- Cools two TO-247 transistors of a battery inverter and carries their current to a cable; the transistors' backs are live.
- 200,000 a year, four in each unit.
- Datum (mm): the board's top face, the plane of the transistors' backs, and the midpoint between them.
- Transistors: 4 W each, 15 to either side, M3 hole 20 up; their bodies span 5 to 26 up.
- Board: M4 screws from below, 13.5 behind the transistors' backs and 35 to either side, reaching 4.7 above the board.
- Cable: M5 ring lug, up to 57 A, bolted on from above.
- The next sink's transistor screws, at another voltage, begin 24.6 behind the transistors' backs. The lid is 76 up.
- Fan air, up to 60 °C, flows along it.

Heat and current both want a broad, bare metal path, so the transistors sit on it without insulation. I choose 2.5 mm aluminium 5052-H32, which bends without cracking at a radius of its own thickness.

The shape is a channel 55 mm high, 90 mm long and 21 mm wide. The lower leg stands on the board and the upper one takes the lug. Both sides together, less what lies on the board and under the transistors, give the air about 0.014 m²; at 15 W/m²K, 8 W warms it by 38 K, to be tested. The channel stops 3.6 mm short of its neighbour's screws.

At this quantity it is stamped and bent in one die, with no sawing or drilling. Drawn collars give 4.3 mm of thread for M4 and 4.0 mm for M3, where the sheet has 2.5. The lug's M5 screw gets a steel clinch nut, as it must be pulled tight to carry 57 A.

Tumbling takes off burrs that would hold the transistors off their seat. Tin plating, 8 µm, keeps oxide out of the bolted joints.

The part in CadQuery (millimetres):

```python
"""Heat sink. A live channel that cools two MOSFETs and takes a lead. Origin: foot of the MOSFETs' face."""

import cadquery as cq

CLINCH = {4: 5.4, 5: 6.4}  # holes of self-clinching nuts
SINK = (21, 90, 55)
SINK_T = 2.5
SINK_FEET, SINK_BOLT, SINK_COLLAR = (-35, 35), 13.5, {3: 1.5, 4: 1.8}
FETS = (-15, 15)
FET_HOLE = 20


def collars(body, plane, spots, thread):
    """Tapped collars that rise from the inside of a sheet whose outside lies on the plane."""
    tip = SINK_T + SINK_COLLAR[thread]
    rims = (
        cq.Workplane(plane)
        .workplane(offset=SINK_T)
        .pushPoints(spots)
        .circle((thread + SINK_T) / 2)
        .extrude(SINK_COLLAR[thread])
    )
    holes = cq.Workplane(plane).pushPoints(spots).circle(thread / 2).extrude(tip)
    return body.union(rims).cut(holes)


wide, long, high = SINK
inside = (
    cq.Workplane("XY", origin=(SINK_T, 0, SINK_T))
    .box(wide - SINK_T, long, high - 2 * SINK_T, centered=(False, True, False))
    .edges("|Y and <X")
    .fillet(SINK_T)
)
sink = (
    cq.Workplane("XY")
    .box(wide, long, high, centered=(False, True, False))
    .edges("|Y and <X")
    .fillet(2 * SINK_T)
    .cut(inside)
    .edges("|Z and >X")
    .fillet(2)
)
sink = collars(sink, "XY", [(SINK_BOLT, y) for y in SINK_FEET], 4)
sink = sink.cut(
    cq.Workplane("XY", origin=(SINK_BOLT, 0, high - SINK_T))
    .circle(CLINCH[5] / 2)
    .extrude(SINK_T)
)
sink = collars(sink, "YZ", [(y, FET_HOLE) for y in FETS], 3)

result = sink
```
